- Outer red panel on the left flank of a firefighting robot. It frames the control panel.
- Number needed: 40 a year.
- Datum: the front fixing point on the body wall; y aft, z up, in mm. The outer face stands 40 off the wall, which ends at y = 1410.
- Welded spacers hold it at (0, 0), (870, 30), (800, 460) and (1380, 200).
- The nose panel ends at y = −75.
- A door lies above. Its lower edge runs from (−67, 139) to (651, 291), and its face stands 3 off the wall. When open it rests against this panel.
- A shoulder panel is welded on along (670, 535) to (1283, 518).
- A strip that closes the gap to the wall behind the door is welded on at y = 670, from z = 284 to 534.
- The control tray, 236 × 170, is centred at (1220, 298). Its bezel has M6 screws at ±126 and ±93 from there.
- Body screws at z = −108, at y = 105, 580 and 1165, must stay reachable from outside.
- Rain, spray and mud.

A flat face with straight folds suits a laser and a press brake, so the shell is one piece of 3 mm DC01.

Five edges are folded 36 mm inward. The lips stiffen the face and close most of the 40 mm gap, ending 4 mm short of the wall. Only the tail stands 50 mm past the wall's end, so 47 mm stays open there, between its lip and the body's rear face. The ledge under the door rises 8 mm toward the wall, so water runs outward.

The front end and the edges behind the door and under the shoulder have no lip, for other panels meet or are welded there.

The lower edge lies at z = −70 to −76 and then climbs toward the tail. It leaves the three body screws in the open.

The window is 237 × 171 mm, half a millimetre clear of the tray all round. Four 8.7 mm holes take self-clinching M6 nuts, because nobody can hold a loose nut behind the closed panel.

The part in build123d (millimetres):

```python
"""Left side shell.

The numbers below are the robot's: x outward, y aft, z up, with the brief's datum at (535, -400, 560).
The solid's own origin is the lower front corner of its outer face: 40 off the wall, at y = -72 and z = -70 from the datum.
"""

import math
from build123d import *

X = Vector(1, 0, 0)
CUT = Mode.SUBTRACT
CLINCH = {4: 5.4, 6: 8.7}  # holes for self-clinching nuts


def sin(a):
    return math.sin(math.radians(a))


def cos(a):
    return math.cos(math.radians(a))


def corners_of(x, y):
    return [(x, y), (-x, y), (-x, -y), (x, -y)]


def oblong(x0, x1, y0, y1, r=0):
    return [(x0, y0, r), (x1, y0, r), (x1, y1, r), (x0, y1, r)]


def facing(point, up, x=None):
    return Plane(origin=Vector(point), x_dir=x, z_dir=up)


def outline(corners):
    """A face from corners (x, y) or (x, y, radius)."""
    spots, runs, edges = [Vector(c[0], c[1]) for c in corners], [], []
    for k, (c, p) in enumerate(zip(corners, spots)):
        r = c[2] if len(c) > 2 else 0
        back, on = (spots[k - 1] - p).normalized(), (spots[(k + 1) % len(spots)] - p).normalized()
        half = back.get_angle(on) / 2
        reach = r * cos(half) / sin(half)
        runs.append((p + back * reach, p + (back + on).normalized() * (r / sin(half) - r), p + on * reach) if r else (p,))
    for run, following in zip(runs, runs[1:] + runs[:1]):
        if len(run) == 3:
            edges.append(Edge.make_three_point_arc(*run))
        if (following[0] - run[-1]).length > 1e-6:
            edges.append(Edge.make_line(run[-1], following[0]))
    return Face(Wire(edges))


def prism(corners, z0, z1, plane=Plane.XY, mode=Mode.ADD):
    """Extrudes an outline from z0 to z1 of a plane."""
    with BuildSketch(plane.offset(z0)) as sketch:
        add(outline(corners))
    extrude(sketch.sketch, amount=z1 - z0, dir=plane.z_dir, mode=mode)


def discs(centres, d, z0, z1, plane=Plane.XY, mode=Mode.ADD):
    with BuildSketch(plane.offset(z0)) as sketch:
        with Locations(*centres):
            Circle(d / 2)
    extrude(sketch.sketch, amount=z1 - z0, dir=plane.z_dir, mode=mode)


def holes(centres, d, z0, z1, plane=Plane.XY):
    discs(centres, d, z0, z1, plane, CUT)


def sides(corners):
    return list(zip(corners, corners[1:] + corners[:1]))


def normal_of(corners):
    return sum(((a - corners[0]).cross(b - corners[0]) for a, b in sides(corners)), Vector()).normalized()


def shared(a, b, corners):
    """The number of that side of a facet which runs along the edge a-b."""
    way = (b - a).normalized()
    for k, ends in enumerate(sides(corners)):
        lo, hi = sorted((p - a).dot(way) for p in ends)
        if all((p - a).cross(way).length < 0.01 for p in ends) and min(hi, (b - a).length) - max(lo, 0) > 1:
            return k


class Sheet:
    """A folded sheet, by the corners of its outer facets in the product. The first facet looks toward out; each other
    one is folded off an earlier one. Edges that only meet are butted for welding. Its origin is its first corner."""

    def __init__(self, t, out, *facets, radius=None, butts_on=None):
        self.t, self.radius, self.origin = t, radius or t, Vector(facets[0][0])
        self.facets, self.folds = [], []
        for k, given in enumerate(facets):
            corners = [Vector(p) - self.origin for p in given]
            if k == 0:
                flipped = normal_of(corners).dot(out) < 0
            else:
                parent, edge, a, b = next((j, e, a, b) for j, f in enumerate(self.facets) for e, (a, b) in enumerate(sides(f)) if shared(a, b, corners) is not None)
                p, q = sides(corners)[shared(a, b, corners)]
                flipped = (q - p).dot(b - a) > 0
            self.facets.append(corners[::-1] if flipped else corners)
            if k:
                self.folds.append((parent, edge, k, shared(a, b, self.facets[k])))
        self.others = [[p + butts_on.origin - self.origin for p in f] for f in butts_on.facets] if butts_on else []

    def setback(self, k, edge):
        """How far the flat of facet k ends short of its sharp edge."""
        (a, b), up = sides(self.facets[k])[edge], normal_of(self.facets[k])
        for j, other in enumerate(self.facets + self.others):
            if j != k and shared(a, b, other) is not None:
                angle = math.atan2(normal_of(other).dot((b - a).normalized().cross(up)), normal_of(other).dot(up))
                if any((k, edge) in (f[:2], f[2:]) for f in self.folds):
                    return (self.radius + self.t * (angle > 0)) * math.tan(abs(angle) / 2)
                if angle > 1.58:
                    return self.t * math.tan(angle / 2) + SEAM_GAP / 2
                if j < k or j >= len(self.facets) and abs(angle) > 0.01:
                    return self.t * math.sin(max(angle, 0)) + SEAM_GAP
        return 0

    def flat(self, k):
        up, lines = normal_of(self.facets[k]), []
        for edge, (a, b) in enumerate(sides(self.facets[k])):
            way = (b - a).normalized()
            lines.append((a + up.cross(way) * self.setback(k, edge), way))
        return [p + u * ((q - p).cross(v).dot(up) / u.cross(v).dot(up)) for (p, u), (q, v) in zip(lines[-1:] + lines, lines)]

    def own(self, plane):
        """A plane of the product, as the piece has it."""
        return facing(plane.origin - self.origin, plane.z_dir, plane.x_dir)

    def place(self, side=1):
        return Pos(side * self.origin.X, self.origin.Y, self.origin.Z)


SEAM_GAP = 0.2


def fold(sheet):
    """Extrudes each facet inward, and the section of each bend along its line."""
    flats = [sheet.flat(k) for k in range(len(sheet.facets))]
    ups = [normal_of(f) for f in sheet.facets]
    extrude(Face(Wire.make_polygon(flats[0])), amount=sheet.t, dir=-ups[0])
    for parent, edge, child, child_edge in sheet.folds:
        (a, b), ends = sides(flats[parent])[edge], sides(flats[child])[child_edge]
        way = (b - a).normalized()
        lo, hi = sorted((p - a).dot(way) for p in ends)
        lo, hi = max(lo, 0), min(hi, (b - a).length)
        sense = 1 if ups[child].dot(way.cross(ups[parent])) > 0 else -1
        centre = a + way * lo - ups[parent] * (sheet.radius + sheet.t if sense > 0 else -sheet.radius)
        rays = [ups[parent] * sense, (ups[parent] + ups[child]).normalized() * sense, ups[child] * sense]
        inner, outer = ([centre + ray * r for ray in rays] for r in (sheet.radius, sheet.radius + sheet.t))
        section = Wire([Edge.make_three_point_arc(*inner), Edge.make_line(inner[2], outer[2]), Edge.make_three_point_arc(*outer[::-1]), Edge.make_line(outer[0], inner[0])])
        extrude(Face(section), amount=hi - lo, dir=way)
        extrude(Face(Wire.make_polygon(flats[child])), amount=sheet.t, dir=-ups[child])


def pierce(sheet, plane, centres, d):
    holes(centres, d, -sheet.t - 1, sheet.t + 1, sheet.own(plane))


def window(sheet, plane, corners):
    prism(corners, -sheet.t - 1, sheet.t + 1, sheet.own(plane), CUT)


def spot(plane, x, y, z=0):
    return plane.from_local_coords((x, y, z))


def side_plane(x):
    """Upright and lengthwise: its coordinates are the product's y and z."""
    return Plane.YZ.offset(x)


SKIN = 3
WALL_X, SHELL_X = 535, 575  # the black hood, the red shells over it
NOSE_END_Y = -475
SKIRT_Z = 490
LEDGE_X = WALL_X + SKIN + 1
LEDGE_Z = 685
CONTROLS_AT, CONTROL_SIZE = (820, 858), (236, 170)
SHOULDER_Y = 270
SHELL_LINE = [(NOSE_END_Y + 3, SKIRT_Z), (306, 484), (1060, 736), (1060, 995), (883, 1078), (SHOULDER_Y, 1095), (SHOULDER_Y, 842), (NOSE_END_Y + 3, LEDGE_Z)]  # y, z
BEZEL_SCREWS = corners_of(126, 93)


def lip(a, b, rise=0):
    return [(SHELL_X, *a), (SHELL_X, *b), (LEDGE_X, b[0], b[1] + rise), (LEDGE_X, a[0], a[1] + rise)]


LEDGE_END = tuple(a + 0.995 * (b - a) for a, b in zip(SHELL_LINE[7], SHELL_LINE[6]))
SIDE_SHELL = Sheet(SKIN, X, [(SHELL_X, *p) for p in SHELL_LINE], *[lip(a, b) for a, b in sides(SHELL_LINE)[:4]], lip(SHELL_LINE[7], LEDGE_END, 8))


def flipped(plane, z=0):
    """The same x, the opposite normal."""
    return facing(spot(plane, 0, 0, z), -plane.z_dir, plane.x_dir)


(y, z), (w, h) = CONTROLS_AT, CONTROL_SIZE
with BuildPart() as p:
    fold(SIDE_SHELL)
    window(SIDE_SHELL, side_plane(SHELL_X), oblong(y - w / 2 - 0.5, y + w / 2 + 0.5, z - h / 2 - 0.5, z + h / 2 + 0.5))
    pierce(SIDE_SHELL, side_plane(SHELL_X), [(y + u, z + v) for u, v in BEZEL_SCREWS], CLINCH[6])

result = p.part
```
